One shaft joins the two climbing arms of a small robot and turns them together, without end stops. Places are from the robot's middle, left positive.

- Arm hubs, 12 mm bore, at ±110.7 to ±129, each with a 4 x 4 x 12 key and an M3 end screw. Both arms must point the same way.
- Plain bushes at ±101.5 to ±110.5 and lip seals at ±95.5 to ±100.5, all for 12 mm. A ball bearing of 12 mm bore at 72 to 78.
- Slip clutch, fitted from the left: a clip holds the shim at 46.4 against 545 N, and 593 N while the clutch slips; a loose gear at 54 to 60; a disc on a 4 mm cross pin at 66.8.
- Encoder ring, 12 mm bore, at -66.5 to -59.5.
- Between ±26 a camera sweeps to 6.7 mm from the axis.
- Up to 13.6 N m, all to one end; 13 rpm.
- Keep it light. 100 a year.

At 258 mm long, a steel shaft would weigh about 130 g more than an aluminium one, so strength decides whether aluminium will do. The thinnest sections are 10 mm across: 16 x 13.6 N m / (π x 10³) gives 69 MPa in shear. That is low for 7075, so I turn it from that and hard anodise it for the bushes and seals.

Both ends are 12 mm less 0.04 of play, so that bearings, clutch and ring slide on. The bar's own 12.5 mm stays only as two short collars, just inside the clutch and the ring.

From -56 to 40 the shaft carries mainly torque. There it is turned down to 10 mm, with 3 mm ramps, which saves weight and leaves the camera 1.7 mm.

The clip's groove is 1 mm deep. The open clip bears on about 24 mm² of it, so the springs press with up to 593 / 24 = 25 MPa. Both key seats are milled in one setting, in line, so the arms are too.

CAD program (build123d, mm):

```python
"""Flipper shaft."""

import math
from build123d import *

SHAFT_D, SHAFT_PLAY, SHAFT_X, SHAFT_THREAD = 12, 0.04, 129, 9
SHAFT_BAR, SHAFT_SHOULDER_X = 12.5, 43
SHAFT_WAIST, WAIST_X, WAIST_RAMP = 10, (-56, 40), 3  # thinner where it carries mainly torque
KEY = (12, 4, 4)
KEY_X = 122
KEY_DEPTH = 2.5
GEAR_X = 54
GEAR_W = 6
PIN_D = 4
PIN_Z = 6.5
CLUTCH_FLANK = 45
CLUTCH_TOOTH_H = 1.2
CLUTCH_TOOTH_TOP = 0.5
CLUTCH_SLOT_DEPTH = 1.15
CLUTCH_RUN = 1 / math.tan(math.radians(CLUTCH_FLANK))
DISC_X = GEAR_X + GEAR_W + CLUTCH_TOOTH_H + CLUTCH_TOOTH_TOP / 2 / CLUTCH_RUN - CLUTCH_SLOT_DEPTH
SPRING_FITTED = 1.1
SPRINGS = 6
SHIM, CLIP = (12.1, 18, 1), (10, 20, 1.2)
SHIM_X = GEAR_X - SPRINGS * SPRING_FITTED - SHIM[2]
RING_X = 59.5
MIN = (Align.CENTER, Align.CENTER, Align.MIN)
SUB = Mode.SUBTRACT


def rounds(places, d, z0, z1, mode=Mode.ADD, plane=Plane.XY):
    """Bosses or holes of diameter d, from z0 to z1 over the plane."""
    with Locations(*[plane.location * Pos(u, v, min(z0, z1)) for u, v in places]):
        Cylinder(d / 2, abs(z1 - z0), align=MIN, mode=mode)


def section(points):
    """Half a turned section, as (radius, z) corners."""
    with BuildSketch(Plane.XZ) as half:
        Polygon(*points, align=None)
    return half.sketch


O = [(0, 0)]
SIDEWAYS = Plane.YZ  # looks along x; places are (y, z)


def clip_groove():
    return SHIM_X - CLIP[2] - 0.05, SHIM_X


def shaft_end(way):
    """The turned length of the right (-1) or left (1) end, from its tip to the bar's own skin."""
    r, c, shoulder = (SHAFT_D - SHAFT_PLAY) / 2, 0.6, SHAFT_SHOULDER_X if way > 0 else RING_X - 1
    return [(r - c, way * SHAFT_X), (r, way * (SHAFT_X - c)), (r, way * (shoulder + 0.5)), (SHAFT_BAR / 2, way * shoulder)]


def shaft_waist():
    (start, end), bar, waist = WAIST_X, SHAFT_BAR / 2, SHAFT_WAIST / 2
    return [(bar, start), (waist, start + WAIST_RAMP), (waist, end - WAIST_RAMP), (bar, end)]


g0, g1 = clip_groove()
with BuildPart() as shaft:
    revolve(section([(0, -SHAFT_X), *shaft_end(-1), *shaft_waist(), *shaft_end(1)[::-1], (0, SHAFT_X)]), Axis.Z)
    revolve(section([(CLIP[0] / 2, g0), (SHAFT_BAR, g0), (SHAFT_BAR, g1), (CLIP[0] / 2, g1)]), Axis.Z, mode=SUB)
    with BuildSketch(SIDEWAYS.offset(SHAFT_D / 2 - KEY_DEPTH)):  # both key seats in line, so that the flippers are
        with Locations((0, -KEY_X), (0, KEY_X)):
            SlotOverall(*KEY[:2], rotation=90)
    extrude(amount=KEY_DEPTH, mode=SUB)
    rounds([(0, DISC_X + PIN_Z)], PIN_D, -SHAFT_D, SHAFT_D, SUB, SIDEWAYS)
    for u in (-1, 1):
        rounds(O, 3, u * SHAFT_X, u * (SHAFT_X - SHAFT_THREAD), SUB)

result = shaft.part
```
